Rain must not get past the metal lid over a drone's radio. The lid closes on a raised nylon rim, 114 × 64 mm outside with 4 mm corners and 3.5 mm wide all round. Four M3 screws at ±48 and ±18 mm from the centre pull it down on to 9 mm square bosses inside the rim, and when it touches them 1.4 mm is left between lid and rim. Fill that gap with a seal. It has to follow a printed surface, work in frost and beside a warm 10 W radio, and survive the lid being opened for service. The radio hangs from the lid on four more M3 screws, put in from above at ±30 and ±18 mm. One per aircraft, 60 a year.

The bosses stop the lid, so the seal never carries the screws' force and only has to fill 1.4 mm. I use closed-cell EPDM foam 2 mm thick, which stays springy in frost and stands the radio's warmth. It is squeezed by 30%, enough to follow a grainy printed rim, and not so much that it soon takes a permanent set. Closed cells don't soak up water, as open foam would.

The outline is the rim's own: 114 × 64 mm outside and 107 × 57 mm inside, so the full 3.5 mm width seals. The inner edge lies at least 1 mm clear of the screw bosses. As the screws are inside the ring, it needs no holes and the seal is unbroken. But the ring alone doesn't keep the rain out: the lid's eight screw holes, 3.4 mm wide for M3, open inside it, and water can creep in under the heads. So I have all eight heads bedded in silicone sealant, of the neutral-cure kind, as the acid kind corrodes metal. It is renewed whenever a screw is undone, and gets a day to cure before the aircraft flies in rain. The model shows only the ring.

Laser cutting suits 60 a year, with no die to make. The ring is glued to the rim, so it stays put when the lid comes off.

The model, in CadQuery:

```python
"""Lid gasket. The lid's screws pass inside it, and are sealed under their heads."""

import cadquery as cq

COAMING = (114, 64, 10)
COAMING_WALL = 3.5
LID_GASKET = 2


def slab(length, width, corner, zs):
    """A rounded rectangle about the origin, between two z."""
    return (
        cq.Workplane("XY", origin=(0, 0, zs[0]))
        .rect(length, width)
        .extrude(zs[1] - zs[0])
        .edges("|Z")
        .fillet(corner)
    )


length, width, _ = COAMING
gasket = slab(length, width, 4, (0, LID_GASKET)).cut(
    slab(length - 2 * COAMING_WALL, width - 2 * COAMING_WALL, 2, (0, LID_GASKET))
)

result = gasket
```
